Right front leg of a child's chair, 2,000 a year, for heated rooms. Datum: leg axis at the floor; x outward, y rearward, z up. The seat rests on the top, at z = 298 mm.

- From inside: round tenons, 14.95 mm across and 20 long, shoulders at x = -17. Two at y = 0, z = 117 and 195; one at y = -2.5, z = 282.
- From behind, running 2° inward: two more such tenons, z = 142 and 220, shoulders 17 mm from the axis.
- Parallel to these, 4 mm further inward: a rail 52 mm tall, top at z = 298, square shoulder 16 mm from the axis. Its upright oval tenon, 21.9 by 9.9 and 23 long, centres on z = 258.
- A 3.5 mm seat screw enters the top at x = -4.3, y = 9.5, 24.5 deep.

Loads: 500 N down, 15 N m from the rail, and dragging.

The round members' shoulders touch 17 mm from the axis, so a straight 34 mm beech dowel fits. It is sawn to 298 mm and its ends are turned. The foot gets a 6 mm radius, so that dragging doesn't split its rim, and the top 2 mm.

Five sockets, 15 mm across and 21 mm deep, are bored on the mill. They leave 0.05 mm of play and 1 mm under each tenon for glue. The rail's square shoulder needs a flat, so I mill one 1 mm deep, from the top down to 52.5 mm below it. The mortise in it is 22 by 10 mm and 24 mm deep, with 8.5 mm of wood behind its middle and 5 mm at its nearest corner. There the section modulus is about 2,600 mm³, and 15 N m gives 6 MPa.

The seat screw runs into end grain, its axis 4.5 mm from the top socket's wall, and could split the leg. A 2.5 mm pilot, 25 mm deep and drilled in a jig, guides it.

The model, in FreeCAD:

```python
"""Right leg."""

from math import cos, radians, tan
import FreeCAD as App
import Part
from FreeCAD import Vector

LEG_D = 34
LEG_H = 298
FOOT_R = 6
LEG_TOP_R = 2
TOE = 2  # degrees that each side frame turns in toward the back
SOCKET_D = 15
TENON_L = 20
GLUE_ROOM = 1  # under every tenon
SOCKET_DEPTH = TENON_L + GLUE_ROOM
LEG_JOINT = (22, 10, 23)  # side rail in the front leg
FLAT = 1  # depth of the flat that the side rail's shoulder bears on
FLAT_MARGIN = 0.5  # above and below a shoulder
RAIL_H = 24
TENON_DROP = 4  # the tenons lie low, which leaves wood over the sockets in the leg tops
FRONT_RAIL_Y = -2.5  # leaves the back of each leg top solid for a screw
FRONT_RAIL_Z = LEG_H - RAIL_H / 2 - TENON_DROP  # on the tenons' axis
SIDE_RAIL_H = 52
SIDE_RAIL_INSET = 4  # from the leg's axis, to lie under the screws
SIDE_RAIL_Z = LEG_H - SIDE_RAIL_H / 2
LEG_JOINT_Z = 258  # under the front rail's socket and the screw's tip
FRONT_STRETCHER_Z = (117, 195)
SIDE_STRETCHER_Z = (142, 220)
FRONT_SCREW_Y = 9.5  # this screw goes into the leg top, clear of both rails' tenons
PILOT_D = 2.5
PILOT_DEPTH = 25


def screw_x(y):
    """From the leg's axis to a row of screws, and to the middle of the side rail under it."""
    return -y * tan(radians(TOE)) - SIDE_RAIL_INSET / cos(radians(TOE))


def toward_back(tool):
    """Turn a tool made along x into the direction of the side frame."""
    return tool.rotated(Vector(0, 0, 0), Vector(0, 0, 1), 90 + TOE)


leg = Part.makeCylinder(LEG_D / 2, LEG_H)
leg = leg.makeFillet(FOOT_R, [e for e in leg.Edges if e.BoundBox.ZMax < 0.01])
leg = leg.makeFillet(LEG_TOP_R, [e for e in leg.Edges if e.BoundBox.ZMin > LEG_H - 0.01])

front_sockets = [
    Part.makeCylinder(SOCKET_D / 2, SOCKET_DEPTH, Vector(-LEG_D / 2, y, z), Vector(1, 0, 0))
    for y, z in [(0, z) for z in FRONT_STRETCHER_Z] + [(FRONT_RAIL_Y, FRONT_RAIL_Z)]
]

side_sockets = [
    Part.makeCylinder(SOCKET_D / 2, SOCKET_DEPTH, Vector(LEG_D / 2, 0, z), Vector(-1, 0, 0))
    for z in SIDE_STRETCHER_Z
]

flat_h = SIDE_RAIL_H + 2 * FLAT_MARGIN
flat = Part.makeBox(
    LEG_D, LEG_D, flat_h,
    Vector(LEG_D / 2 - FLAT, SIDE_RAIL_INSET - LEG_D / 2, SIDE_RAIL_Z - flat_h / 2),
)

high, wide, long = LEG_JOINT
depth = long + GLUE_ROOM
x = LEG_D / 2 - FLAT - depth
left = SIDE_RAIL_INSET - wide / 2
right = SIDE_RAIL_INSET + wide / 2
low = LEG_JOINT_Z - (high - wide) / 2
top = LEG_JOINT_Z + (high - wide) / 2
outline = Part.Wire([
    Part.LineSegment(Vector(x, right, low), Vector(x, right, top)).toShape(),
    Part.Arc(
        Vector(x, right, top),
        Vector(x, SIDE_RAIL_INSET, top + wide / 2),
        Vector(x, left, top),
    ).toShape(),
    Part.LineSegment(Vector(x, left, top), Vector(x, left, low)).toShape(),
    Part.Arc(
        Vector(x, left, low),
        Vector(x, SIDE_RAIL_INSET, low - wide / 2),
        Vector(x, right, low),
    ).toShape(),
])
mortise = Part.Face(outline).extrude(Vector(2 * depth, 0, 0))

pilot = Part.makeCylinder(
    PILOT_D / 2, PILOT_DEPTH,
    Vector(screw_x(FRONT_SCREW_Y), FRONT_SCREW_Y, LEG_H), Vector(0, 0, -1),
)

side_tools = [toward_back(tool) for tool in side_sockets + [flat, mortise]]
result = leg
for tool in front_sockets + side_tools + [pilot]:
    result = result.cut(tool)

Part.show(result)
```
